Two short shafts meet at a right angle in the robot's wrist, each with a mitre gear on its inner end. We want one design for both, 1,000 a year.

Distances run outward from the wrist centre along the shaft.

- Mitre gear: 6 mm bore from 6.9 to 17.5, for a flat 0.7 mm deep that ends at 15.5, where the bore turns round. A shim of about 0.5 mm behind it sets the mesh.
- Bearings: two of 8 × 16 × 5, from 19 to 24 and from 37 to 42, with a 13 mm spacer between. Springs load them with 40 N.
- Outer end, from 42 to 51: on one shaft a belt pulley, on the other the reducer's input hub. The pulley has an 8.01 mm bore, slides on and is held by a set screw; the hub has a 7.985 mm bore and is pressed on. Both bores are made for a flat 0.7 mm deep.

The torque peaks at 0.36 N m. The bearings go on from the outer end. The wrist is closed and its gears are greased.

At 8.002 mm the shaft has 0.008 mm of play in the pulley and 0.017 mm of interference in the reducer hub, so one shaft serves both places. It is turned from C45 in two chuckings, then two flats are milled and it is blackened.

The long part is 8.002 mm in diameter, snug in the bearings' inner rings, and runs from 19 out to 51. A collar 10 mm across and 1 mm thick, from 18 to 19, separates the two jobs: the inner bearing is pressed up to one side, and the mitre gear's shim rests on the other. The inner end is 5.99 mm, so the gear slides on for shimming.

At 0.36 N m the teeth push with about 47 N at 7.6 mm radius. That bends the 6 mm end, at the collar, with about 0.5 N m, or some 25 MPa, which C45 bears easily.

Both flats are 0.7 mm deep and 9 mm long. The one for the gear stops 2 mm short of the collar, so the round back of its bore still centres it.

The part in OpenSCAD (millimetres):

```openscad
/*
Bevel shaft. z = 0 is its outer end, 51 from the wrist centre, and z runs inward.
*/

$fn = 96;

SNUG = 0.002;
FLAT = 0.7;  // depth of the flat on a shaft
BEVEL_BORE = 6;

outer_d = 8 + SNUG;
collar_d = 10;
inner_d = BEVEL_BORE - 0.01;

outer_top = 32;
collar_top = 33;
length = 44;

eps = 0.01;
BEVEL_SHAFT_FLATS = [[8, -eps, 9], [BEVEL_BORE, 35, length + eps]];

// The chamfer on an outer corner of diameter d
function chamfer(d) = d / 40;

module turn() {
    rotate_extrude()
        polygon([
            [0, 0],
            [outer_d / 2 - chamfer(outer_d), 0],
            [outer_d / 2, chamfer(outer_d)],
            [outer_d / 2, outer_top],
            [collar_d / 2 - chamfer(collar_d), outer_top],
            [collar_d / 2, outer_top + chamfer(collar_d)],
            [collar_d / 2, collar_top - chamfer(collar_d)],
            [collar_d / 2 - chamfer(collar_d), collar_top],
            [inner_d / 2, collar_top],
            [inner_d / 2, length - chamfer(inner_d)],
            [inner_d / 2 - chamfer(inner_d), length],
            [0, length]
        ]);
}

// Cutter for a flat on the +x side, between two z
module flat(d, first, last) {
    translate([d / 2 - FLAT, -d, first])
        cube([d, 2 * d, last - first]);
}

difference() {
    turn();
    for (f = BEVEL_SHAFT_FLATS)
        flat(f[0], f[1], f[2]);
}
```
